Each leg of a 126 g toy drone needs a soft end for landing on floors and furniture.

The leg's end face is the datum. It is round, 11.5 mm across, with a 6.8 mm hole through a floor 1.1 mm thick. A motor stands inside, its underside 1.8 mm above the datum, and it must not be touched. It rests on five ledges, 1.4 mm wide, that rise from the floor 0.05 mm outside the hole. The motor draws cooling air in through this end of the leg. Four side slots, 1.6 mm wide, also run out at the end face outside the hole and should be closed there.

The foot is fitted by hand without tools or glue and must stay on in use. A hard landing presses on it with 12 N.

400,000 a year.

Soft, grippy and able to squeeze through a hole: that points to a moulded thermoplastic elastomer. The foot is a ring with a plug. The flange, 11.5 mm across and 1.2 mm thick, covers the leg's whole end face and so closes the slots.

The plug is 6.88 mm across in the 6.8 mm hole, so it sits without rattling. Above the leg's floor it swells by another 0.15 mm on the radius. That bead is squeezed on the way in and springs out behind the floor, between the motor's ledges; these keep it squeezed over about a third of its way round. Its top is tapered to 6.7 mm across to start it in the hole, and ends 0.4 mm below the motor. A 4.8 mm bore through the middle, with a flared mouth, lets the cooling air in. The air must then turn outward through the gap under the motor, which is π × 4.8 × 0.4 = 6 mm², a third of the bore's 18 mm²; a plug that ended 0.1 mm below the motor would leave only 1.5 mm² and choke it. The bead is kept low for this, with its crest 0.1 mm above the leg's floor. The lower edges are rounded to 0.5 mm.

CAD program (CadQuery, mm):

```python
"""Foot. A soft ring, pushed into the leg until its bead springs out over the floor; the motor's air passes through it.
z = 0 is the foot's underside; the leg's end face lies at z = FOOT_H, and MOTOR_Z is measured from z = 0 too."""

import cadquery as cq

ARM_WALL = 1.1
FOOT_H, FOOT_R, FOOT_BORE = 1.2, 5.75, 4.8
FOOT_HOLE_D = 6.8
MOTOR_Z = 3

plug, bore, floor, top = FOOT_HOLE_D / 2 + 0.04, FOOT_BORE / 2, FOOT_H + ARM_WALL, MOTOR_Z - 0.4  # the air turns outward between top and motor
profile = (
    cq.Sketch()
    .polygon([
        (plug, 0), (FOOT_R - 0.1, 0), (FOOT_R, FOOT_H), (plug, FOOT_H), (plug, floor),
        (plug + 0.15, floor + 0.1), (plug - 0.09, top), (bore, top), (bore, FOOT_H), (plug, 0),
    ])
    .vertices("<Y")
    .fillet(0.5)
    .reset()
)
foot = cq.Workplane("XZ").placeSketch(profile).revolve(360, (0, 0, 0), (0, 1, 0))

result = foot
```
